One of four corner legs of an indoor serving cart on swivelling wheels. 600 a year. Dimensions run from the cart's centre (x across, y lengthwise) and from the floor (z).

- Two long rails end on a straight line leaning 10 degrees outward toward the top, through y 283.7 at z 604 and y 219.5 at z 240. Their round-edged tenons, 5.8 x 31.8 mm and 18 long, stand square to that line, centred on x 224.5 at those heights.
- Two end rails butt against a face at x 206. Dowels of 6 mm enter it by 20 mm at y 310, z 591 and 615, and at y 246, z 227 and 251.
- Tray floors are notched round the leg with 5.2 mm corner radii and 0.2 mm clearance.
- A caster socket with an 18 mm crown needs an upright hole, 9.5 mm wide and 41.3 deep, at x 222, y 228, from z 62.
- Room: x up to 250, y up to 375, z up to 700.
- A caught wheel puts 75 N sideways at the floor.
- Visible furniture, in heated rooms.

The joints crowd this leg, so they set its shape. I make it of solid mahogany, 32 mm thick, with the grain along the straight inner edge. A CNC router profiles it and rounds its edges to 5 mm from both faces, to suit the tray notches.

The inner edge stays straight down to z 210, so both rail shoulders seat on it, then curves into an upright foot 42 mm deep. The foot leaves 11 mm of wood on each side of the socket hole. With a slightly hollow outer edge, the leg is deepest, about 53 mm, just under the lower rail, where 75 N at the floor bends it most.

The mortises are 6 x 32 mm with the cutter's round ends, which gives the tenons 0.1 mm a side for glue. They are 19 mm deep, and a 1.2 mm chamfer at the mouth leads the tenon in. Dowel holes are 21 mm deep, 1 mm more than the dowels need. The upper one of each pair passes 2 mm behind the mortise, so boring must be accurate.

The model, in OpenSCAD:

```openscad
/*
Left leg, in its own frame.

The origin is the top of the straight inner edge, before its corner is rounded, at mid-thickness:
x 222, y 289, z 634 in the cart. X runs up that edge, with the grain, Y into the wood and Z toward
the end rails. side() carries the cart's y and z onto the leg.
*/

$fn = 96;
eps = 0.01;

width = 476;
height = 634;
top_y = 331;  // outer corner of a leg's top, before it is rounded
foot_z = 62;
caster_y = 228;  // middle of the foot
knee_z = 210;  // the straight inner edge curves into the foot from here
lean = 10;  // of the straight inner edge
leg_thick = 32;
leg_depth = 42;  // at the top and at the foot
leg_hollow = 4;  // sweep of the outer edge
leg_round = 5;
leg_corner = 6;
upper = [317, 584];  // y of the rail's end, z of its lower edge
lower = [253, 220];
rail_high = 40;
rail_thick = 18;
rail_setback = 6;  // long rails, from the legs' outer faces
mortise_wide = 6;
mortise_long = 32;  // over its round ends
mortise_deep = 19;
mortise_mouth = 1.2;  // chamfer that leads the tenon in and clears its root
tenon_offset = 1.5;  // outward from the long rail's middle, clear of the groove in that rail for the tray floor
dowel_d = 6;
dowel_in_leg = 20;  // passes behind the mortise
dowel_end_room = 1;
dowel_inset = 7;  // from the rail's outer face
dowel_heights = [7, 31];  // above the rail's lower edge
socket_d = 9.5;  // the stock drill nearest to 3/8 in
socket_hole = 41.3;
leg_x = (width - leg_thick) / 2;
rail_x = width / 2 - rail_setback - rail_thick / 2;
mortise_offset = rail_x + tenon_offset - leg_x;
trays = [upper, lower];
hand = 1;

// The legs' straight inner edge at height z.
function inner_y(z) = top_y - leg_depth - (height - z) * tan(lean);

function mortise_x(tray) = (tray.y + rail_high / 2 - height) / cos(lean);

// Outline in the cart's y and z
top_out = [top_y, height];
foot_in = [caster_y - leg_depth / 2, foot_z];
foot_out = [caster_y + leg_depth / 2, foot_z];

// Inner curve, tangent to the straight edge at the knee
knee = [inner_y(knee_z), knee_z];
knee_chord = foot_in - knee;
into_wood = [cos(lean), -sin(lean)];
knee_r = (knee_chord * knee_chord) / (2 * (knee_chord * into_wood));
knee_mid = knee + knee_r * into_wood;
knee_turn = 2 * asin(norm(knee_chord) / (2 * knee_r));

// Hollow outer edge
outer_chord = top_out - foot_out;
hollow_r = (outer_chord * outer_chord / 4 + leg_hollow * leg_hollow) / (2 * leg_hollow);
hollow_mid = (foot_out + top_out) / 2
    + (hollow_r - leg_hollow) * [outer_chord.y, -outer_chord.x] / norm(outer_chord);
hollow_foot = atan2(foot_out.y - hollow_mid.y, foot_out.x - hollow_mid.x);

// Rounded top corners
corner_z = height - leg_corner;
corner_in = [inner_y(corner_z) + leg_corner / cos(lean), corner_z];
corner_out = [
    hollow_mid.x - sqrt(pow(hollow_r + leg_corner, 2) - pow(corner_z - hollow_mid.y, 2)),
    corner_z
];
corner_start = atan2(hollow_mid.y - corner_z, hollow_mid.x - corner_out.x);

past_sole = 2;  // both long edges run on below the foot, then the sole is cut flat
round_steps = 12;
long_steps = 24;

function arc(mid, r, from, to, steps, first = 0) = [
    for (i = [first:steps])
        let (a = from + (to - from) * i / steps)
        mid + r * [cos(a), sin(a)]
];

function degrees(length, r) = length / r * 180 / PI;

// The outline, moved into the wood by inset.
function leg_outline(inset) = concat(
    arc(corner_out, leg_corner - inset, corner_start, 90, round_steps, first = 1),
    arc(corner_in, leg_corner - inset, 90, 180 - lean, round_steps),
    arc(knee_mid, knee_r - inset, 180 - lean,
        180 - lean + knee_turn + degrees(past_sole, knee_r), long_steps),
    arc(hollow_mid, hollow_r + inset, hollow_foot + degrees(past_sole, hollow_r),
        180 + corner_start, long_steps)
);

module side() {
    rotate([180, 0, 90 - lean])
        translate([-inner_y(height), -height, 0])
            children();
}

module rounded_blank() {
    flat = leg_thick / 2 - leg_round;
    // inset and height of each layer
    layers = [
        for (a = [-90:90 / round_steps:0])
            [leg_round * (1 - cos(a)), -flat + leg_round * sin(a)],
        for (a = [0:90 / round_steps:90])
            [leg_round * (1 - cos(a)), flat + leg_round * sin(a)]
    ];
    n = len(leg_outline(0));
    last = len(layers) - 1;

    polyhedron(
        points = [for (l = layers) for (p = leg_outline(l[0])) [p.x, p.y, l[1]]],
        faces = concat(
            [[for (i = [0:n - 1]) i]],
            [[for (i = [0:n - 1]) last * n + n - 1 - i]],
            [
                for (k = [0:last - 1], i = [0:n - 1])
                    let (a = k * n + i, b = k * n + (i + 1) % n)
                    each [[a, a + n, b + n], [a, b + n, b]]
            ]
        ),
        convexity = 4
    );
}

module leg() {
    difference() {
        rounded_blank();
        // all but the sole's edges are rounded
        translate([caster_y - leg_depth, foot_z - leg_depth, -leg_thick])
            cube([2 * leg_depth, leg_depth, 2 * leg_thick]);
    }
}

module mortise() {
    r = mortise_wide / 2;
    reach = (mortise_long - mortise_wide) / 2;
    rotate([-90, 0, 0]) {
        hull()
            for (x = [-reach, reach])
                translate([x, 0, -eps])
                    cylinder(h = mortise_deep + eps, r = r);
        hull()
            for (x = [-reach, reach])
                translate([x, 0, -eps])
                    cylinder(h = mortise_mouth + eps, r1 = r + mortise_mouth + eps, r2 = r);
    }
}

module dowel_holes() {
    deep = dowel_in_leg + dowel_end_room;
    for (tray = trays, z = dowel_heights)
        translate([tray.x - dowel_inset, tray.y + z, -hand * (leg_thick - deep + eps) / 2])
            cylinder(h = deep + eps, d = dowel_d, center = true);
}

module socket() {
    translate([caster_y, foot_z - eps, 0])
        rotate([-90, 0, 0])
            cylinder(h = socket_hole + eps, d = socket_d);
}

difference() {
    side() leg();

    for (tray = trays)
        translate([mortise_x(tray), 0, -hand * mortise_offset])
            mortise();

    side() {
        dowel_holes();
        socket();
    }
}
```
